Under a skateboard truck's main bushing, something must spread the load on the base and keep the bushing centred. The datum is the centre of the base tower's top face.

- The tower's face is flat over about 17 mm, and a 9.525 mm pin stands square in its middle.
- The polyurethane bushing's lower end is 25.2 mm across, with a 1.5 mm edge radius. It bulges when squeezed.
- The steering ring above the bushing rocks by up to 28° and dips towards this part's edge, so keep the edge low.
- The bushing presses with 360 N from the rider, besides its preload. It also passes on a share of a 97 N·m rocking couple.
- It works in rain and grit.
- 200,000 are needed each year, at low cost.

A shallow dish does both jobs: its floor spreads the load and its rim holds the bushing central. At 200,000 a year it is press work. It is blanked from 1.5 mm DC01 strip, which draws without cracking, then dished, trimmed, pierced and zinc plated.

The floor is flat over 21 mm, so it covers the tower's whole face. From there a 4.5 mm inside radius cradles the bushing's rounded edge. The flank rises at only 52°, which leaves the rubber room to bulge outwards.

The rim is trimmed at 31.5 mm across and is 4.7 mm high, low enough to keep out of the rocking ring's way. The 10 mm hole lies in the flat floor and clears the pin by 0.24 mm all round. The part of the floor that overhangs the tower should be tested under the full rocking couple.

CAD program (FreeCAD, mm):

```python
"""Lower washer."""

from math import cos, radians, sin, tan

import FreeCAD as App
import Part
from FreeCAD import Vector

WASHER_T, WASHER_HOLE = 1.5, 10
LOWER_WASHER = dict(d=31.5, height=4.7, flat_d=21, bend_r=4.5, flank=52)


def slope(angle):
    return tan(radians(angle))


def cup_washer(d, height, flat_d, bend_r, flank):
    def bend(radius, angle):
        """A point on the bend, at an angle from its lowest point."""
        return Vector(
            flat_d / 2 + radius * sin(radians(angle)),
            0,
            bend_r + WASHER_T - radius * cos(radians(angle)),
        )

    outer_r = bend_r + WASHER_T
    outer = bend(outer_r, flank)
    inner = bend(bend_r, flank)

    hole_bottom = Vector(WASHER_HOLE / 2, 0, 0)
    hole_top = Vector(WASHER_HOLE / 2, 0, WASHER_T)
    flat_bottom = Vector(flat_d / 2, 0, 0)
    flat_top = Vector(flat_d / 2, 0, WASHER_T)

    rim = Part.makePolygon([
        outer,
        Vector(d / 2, 0, outer.z + (d / 2 - outer.x) * slope(flank)),
        Vector(d / 2, 0, height),  # trimmed rim
        Vector(inner.x + (height - inner.z) / slope(flank), 0, height),
        inner,
    ])
    profile = Part.Wire([
        Part.makeLine(hole_bottom, flat_bottom),
        Part.Arc(flat_bottom, bend(outer_r, flank / 2), outer).toShape(),
        *rim.Edges,
        Part.Arc(inner, bend(bend_r, flank / 2), flat_top).toShape(),
        Part.makeLine(flat_top, hole_top),
        Part.makeLine(hole_top, hole_bottom),
    ])
    return Part.Face(profile).revolve(Vector(0, 0, 0), Vector(0, 0, 1), 360)


result = cup_washer(**LOWER_WASHER)
Part.show(result)
```
